This part holds a shuttle's travel motor above the shaft that it drives by belt, and carries that shaft's bearing.

Requirements, from the shaft's axis (heights up, distances toward wall A or B):

- Wall A at 60 mm, wall B at 108 mm; both have 5.5 mm holes at heights -30 and +97.
- Motor: axis 143.3 mm up, adjustable by 2 mm either way; pilot 70 mm, four M6 on a 90 mm circle; 5 kg.
- Bearing unit on the motor's side: spigot 36 x 3 mm, two M8 screws 71 mm apart, level.
- Another belt passes through, 20 mm wide, centred 66.5 mm toward B and 45 mm up; its strands reach 39.3 mm above and below that.
- Peak belt pull: 875 N.
- Room: heights -50 to +240.
- Dry, dusty hall; 300 a year.

One flat plate between the two walls can hold both axes, so the belt's pull closes within it. I cut it by laser from 10 mm 6061-T6. At 300 a year that needs no tool, and only the narrow slots and the threads remain to be machined.

The 10 mm thickness comes from the edges: each takes two M5 threads, 14 mm deep, with 2.5 mm of metal on either side.

The motor's pilot and its four screws sit in upright slots with 4 mm of travel, which tension the belt. The bearing's spigot has a 36.3 mm hole, so the unit can settle on the shaft before its M8 screws are tightened.

The other belt passes through an opening 88 mm high, with 4.7 mm free above and below. It is open toward wall B, so the plate meets that wall with two limbs, one screw in each. A second window, 65 x 50 mm, lies between shaft and motor.

The part in FreeCAD (millimetres):

```python
"""Aisle motor plate. Stands between walls A and B; its slots tension the belt.

x runs from wall A (-440) to wall B (-272), and y is the height: the shaft's axis stands at (-380, 75).
Motor and bearing unit lie on the face z = 0.
"""

import math
import FreeCAD as App
import Part
from FreeCAD import Vector

X, Z = Vector(1, 0, 0), Vector(0, 0, 1)
PITCH = {3: 0.5, 4: 0.7, 5: 0.8, 6: 1.0, 8: 1.25, 12: 1.0}  # M12 is a fine thread
CLEAR = {3: 3.4, 4: 4.5, 5: 5.5, 6: 6.6, 8: 9.0}
DRILL_POINT = 118
BAY_Y = 264  # the far face of wall B
BASE_Z = 25
BULK_T = 8
END_Y = 440
BULK_OUT = BAY_Y + BULK_T
WINDOW_R = 8
WHEEL_D = 150
AXLE_D = 20
PULLEY_RIM = 2.5
SYNC_BELT_W = 20
UNITS = {15: (67, 53, 42, 18, 6), 20: (90, 71, 55, 23, 8)}
SPIGOTS = {15: 28, 20: 36}
FACES = {60: (50, 70, 5, 14, 35), 80: (70, 90, 6, 19, 40)}
AXLE_Y, AXLE_Z = 380, WHEEL_D / 2
AISLE_PLATE_T = 10
AISLE_CENTRES, TENSION_SLOT = 143.3, 4  # for a 500 belt
AISLE_MOTOR_Z = AXLE_Z + AISLE_CENTRES
AISLE_PLATE_SCREW_Z = (45, 172)
CAM_Z = 120
LIFT_FACE = 16
LIFT_HUB_L = 9
LIFT_GEAR_Y = BULK_OUT + 4
SYNC_Y = LIFT_GEAR_Y + LIFT_FACE + LIFT_HUB_L + SYNC_BELT_W / 2 + PULLEY_RIM


def ring(pcd, count, start=0, centre=(0, 0)):
    turns = [math.radians(start + k * 360 / count) for k in range(count)]
    return [(centre[0] + pcd / 2 * math.cos(t), centre[1] + pcd / 2 * math.sin(t)) for t in turns]


def pair(span, centre=(0, 0)):
    return ring(span, 2, 0, centre)


def drill(d, points):
    return [Part.makeCylinder(d / 2, AISLE_PLATE_T + 2, Vector(x, y, -1)) for x, y in points]


def pilot_depth(size, depth):
    return depth + round(2 * PITCH[size] + 0.2, 1)


def tap_drill(size):
    return round(size - PITCH[size], 2)


def blind_thread(size, depth, point, out):
    core, deep = tap_drill(size) / 2, pilot_depth(size, depth)
    tip = core / math.tan(math.radians(DRILL_POINT / 2))
    inward = out * -1
    thread = Part.makeCylinder(size / 2, depth, point, inward)
    pilot_hole = Part.makeCylinder(core, deep - depth, point + inward * depth, inward)
    point_cone = Part.makeCone(core, 0, tip, point + inward * deep, inward)
    return thread.fuse([pilot_hole, point_cone])


def tap(size, depth, points, out):
    """Blind tapped holes in a face that looks along out."""
    return [blind_thread(size, depth, Vector(*p), out) for p in points]


def window(x0, x1, y0, y1, radius=WINDOW_R):
    """An opening with round corners."""
    box = Part.makeBox(x1 - x0, y1 - y0, AISLE_PLATE_T + 2, Vector(x0, y0, -1))
    return box.makeFillet(radius, [e for e in box.Edges if e.BoundBox.ZLength > 1])


def slots(d, length, points):
    """Upright slots."""
    r, h = d / 2, length / 2
    shapes = []
    for x, y in points:
        a, b = Vector(x + r, y - h, -1), Vector(x + r, y + h, -1)
        c, e = Vector(x - r, y + h, -1), Vector(x - r, y - h, -1)
        wire = Part.Wire([
            Part.LineSegment(a, b).toShape(),
            Part.Arc(b, Vector(x, y + h + r, -1), c).toShape(),
            Part.LineSegment(c, e).toShape(),
            Part.Arc(e, Vector(x, y - h - r, -1), a).toShape(),
        ])
        shapes.append(Part.Face(wire).extrude(Z * (AISLE_PLATE_T + 2)))
    return shapes


def face_bolts(square, centre=(0, 0)):
    return ring(FACES[square][1], 4, 45, centre)


pilot, _, bolt, _, _ = FACES[80]
top, motor = AISLE_MOTOR_Z + 50, (-AXLE_Y, AISLE_MOTOR_Z)
corners = [(-END_Y, BASE_Z + 5), (-BULK_OUT, BASE_Z + 5), (-BULK_OUT, 185), (-AXLE_Y + 52, top), (-END_Y, top)]
profile = Part.makePolygon([Vector(x, y, 0) for x, y in corners + corners[:1]])
plate = Part.Face(profile).extrude(Z * AISLE_PLATE_T)

cuts = [window(-SYNC_Y - 16, -BAY_Y + 10, CAM_Z - 44, CAM_Z + 44)]  # the other belt passes here
cuts += slots(pilot + 0.5, TENSION_SLOT, [motor])
cuts += slots(CLEAR[bolt], TENSION_SLOT, face_bolts(80, motor))
cuts.append(window(-AXLE_Y - 35, -AXLE_Y + 30, 115, 165))
cuts += drill(SPIGOTS[AXLE_D] + 0.3, [(-AXLE_Y, AXLE_Z)])
cuts += drill(8, pair(UNITS[AXLE_D][1], (-AXLE_Y, AXLE_Z)))
for y, out in ((-END_Y, X * -1), (-BULK_OUT, X)):
    cuts += tap(5, 14, [(y, z, AISLE_PLATE_T / 2) for z in AISLE_PLATE_SCREW_Z], out)

result = plate.cut(cuts).removeSplitter()
Part.show(result)
```
